A mobile platform has a square frame with an upper and a lower grid of rails. This bar closes each end of both grids. People also lift the empty 61 kg machine by the lower one.

Positions are measured along the bar from its middle.
- It fits between two side rails whose facing sides are 710 mm apart. An M5 screw comes through each, on the bar's centre line, and reaches 12 mm in.
- Two 20 x 20 mm rails butt against its inner side at ±195 mm, each with an M5 thread in its end, on the centre line.
- A flat cover lies on its outer side, so nothing may stand out there.
- Panels, brackets and the cover are fixed with M5 screws at 0, ±45, ±123, ±195 and ±325 mm, on the top, outer side or underside. More may follow later.
- Top and bottom are level with the 20 mm high neighbours.
- Lifting load: 300 N at the middle.
- 40 a year, dry indoor use.

Screws are wanted on three sides, and more may come, so I use slotted 20 x 20 mm profile in 6063-T6: a nut can sit anywhere in a slot, and no row of tapped holes is needed. The bar is sawn to 710 mm.

Its 4.2 mm core is the right size for an M5 thread. I tap it 14 mm deep at both ends, which leaves room beyond the 12 mm of screw.

The two inner rails are held by screws from outside, through 5.5 mm holes at ±195 mm. A counterbore of 9 mm, 6.35 mm deep, sinks the 5 mm high cap heads by 1.35 mm, and the cover lies flat.

Lifted at its middle and held only at its ends, the bar bends with 300 x 710/4 = 53 N m. Its section modulus is about 770 mm³, so the stress is 69 MPa, well below what this alloy bears.

CAD program (FreeCAD, mm):

```python
"""End rail, drawn standing on end: z runs along the bar from its middle, and its outer side faces +x."""

import FreeCAD as App
import Part
from FreeCAD import Vector

LEAD = 0.5  # margin for picking the profile's outer corners, which are rounded
M5 = 5
M5_CLEAR = 5.5
TAP_DRILL = {5: 4.2, 8: 6.8}
DECK = 750
SEAM = DECK / 4
TAB = 15
BAR, SLOT, SLOT_LIP, SLOT_DEEP, SLOT_WIDE, SLOT_SIDE, BAR_R = 20, 5.2, 1.8, 6.35, 11, 3.4, 1
CORE_TAP, BOLT_SINK = 14, 9  # depth of the tapped cores, counterbore for a cap screw
INNER = SEAM + TAB / 2  # middle of the inner rails
LONG_RAIL = DECK - 2 * BAR
SIDES = (1, -1)


def profile_outline(z):
    """Outline of the slotted profile at height z, with sharp corners."""
    half, points = BAR / 2, []
    flank = [(SLOT / 2, 0), (SLOT / 2, SLOT_LIP), (SLOT_WIDE / 2, SLOT_LIP), (SLOT_WIDE / 2, SLOT_SIDE), (SLOT / 2, SLOT_DEEP)]
    groove = flank + [(-a, deep) for a, deep in reversed(flank)]
    for side in range(4):
        turn = App.Rotation(Vector(0, 0, 1), 90 * side)
        points.append(turn.multVec(Vector(half, half, z)))
        points += [turn.multVec(Vector(a, half - deep, z)) for a, deep in groove]
    return points


length = LONG_RAIL
points = profile_outline(-length / 2)
section = Part.Face(Part.makePolygon(points + points[:1]))
bar = section.extrude(Vector(0, 0, length))
corners = [e for e in bar.Edges if abs(e.CenterOfMass.x) + abs(e.CenterOfMass.y) > BAR - LEAD]
bar = bar.makeFillet(BAR_R, corners)

bar = bar.cut(Part.makeCylinder(TAP_DRILL[M5] / 2, length, Vector(0, 0, -length / 2)))
for s in SIDES:
    bar = bar.cut(Part.makeCylinder(M5 / 2, CORE_TAP, Vector(0, 0, s * length / 2), Vector(0, 0, -s)))

for s in SIDES:
    start, inward = Vector(BAR / 2, 0, s * INNER), Vector(-1, 0, 0)
    bar = bar.cut(Part.makeCylinder(M5_CLEAR / 2, BAR, start, inward))
    bar = bar.cut(Part.makeCylinder(BOLT_SINK / 2, SLOT_DEEP, start, inward))

result = bar.removeSplitter()
Part.show(result)
```
